- Joins the 20 copper bars of an induction motor's rotor at one end of its core. Two per motor, 300 a year; the same part should fit both ends.
- Datum: the core's end face and axis.
- Bars: 6.35 mm, 18 degrees apart. At the face each centre lies 31.3 along a radius and 4.12 to one side of it. The bars lean further to that side by 0.096 mm per mm and stand 10.3 out of the core. They are brazed in.
- Four 4 mm rivets at 24.5 radius, 90 degrees apart, midway between the x and y axes; one bar's radius lies on x.
- Balance weights lie flat on the outer face.
- A fixed bearing hub, 34 across, reaches to 4 mm from the core.
- Stator bore: 73.
- Speed 2850 rpm, in hot oil and helium.

Current passes from bar to bar through this ring, so it is turned from copper ETP bar, which conducts well and brazes to the bars.

The leaning bars are the difficulty. Round holes square to the face would jam on them. Each opening is therefore a slot 6.5 mm wide and about 7.55 mm long, set to the side where its bar passes, so the ring drops straight on. Braze fills the rest. The slots are milled and the rivet holes drilled while the ring is still on its stub, which is then faced off.

The ring is 11 mm thick. Even the high edge of a leaning bar's end stays 0.4 mm below its face, so the balance weights lie flat. Turned over, the same ring fits the other end.

Its 39 mm bore clears the bearing hub by 2.5 mm a side. The 71.5 mm outside leaves 0.75 mm to the stator, and about 0.8 mm of copper outside the slots. That rim is thin, but most of the section lies further in.

CAD program (CadQuery, mm):

```python
"""End ring."""

import math
import cadquery as cq

STACK = 86
STATOR_BORE = 73
AIR_GAP = 0.5
ROTOR_D = STATOR_BORE - 2 * AIR_GAP
SLOTS = 24
ROTOR_BARS = 20
ROTOR_BAR_HOLE = 6.5
ROTOR_BAR_R = 31.3
ROTOR_SKEW = 360 / SLOTS  # one stator slot over the stack, so that it starts from every position
ROTOR_BAR_LEAN = math.degrees(math.atan(2 * ROTOR_BAR_R * math.tan(math.radians(ROTOR_SKEW / 2)) / STACK))
END_RING_D, END_RING_BORE, END_RING_T = ROTOR_D - 0.5, 39, 11
RING_SLOT_YS = [z * math.tan(math.radians(ROTOR_BAR_LEAN)) for z in (STACK / 2, STACK / 2 + END_RING_T)]  # where a bar enters and leaves its end ring
RIVET_R = 24.5
RIVET_ANGLES = (-45, 45, 135, 225)
RIVET_HOLE = 4.2


def polar(r, angle):
    return r * math.cos(math.radians(angle)), r * math.sin(math.radians(angle))


RIVETS = [polar(RIVET_R, a) for a in RIVET_ANGLES]
RING_SLOTS = [
    cq.Location((0, 0, 0), (0, 0, 1), i * 360 / ROTOR_BARS) * cq.Location((ROTOR_BAR_R, sum(RING_SLOT_YS) / 2, 0))
    for i in range(ROTOR_BARS)
]

result = (
    cq.Workplane("XY")
    .circle(END_RING_D / 2)
    .circle(END_RING_BORE / 2)
    .extrude(END_RING_T)
    .pushPoints(RING_SLOTS)
    .slot2D(RING_SLOT_YS[1] - RING_SLOT_YS[0] + ROTOR_BAR_HOLE, ROTOR_BAR_HOLE, 90)
    .cutThruAll()
    .pushPoints(RIVETS)
    .circle(RIVET_HOLE / 2)
    .cutThruAll()
)
```
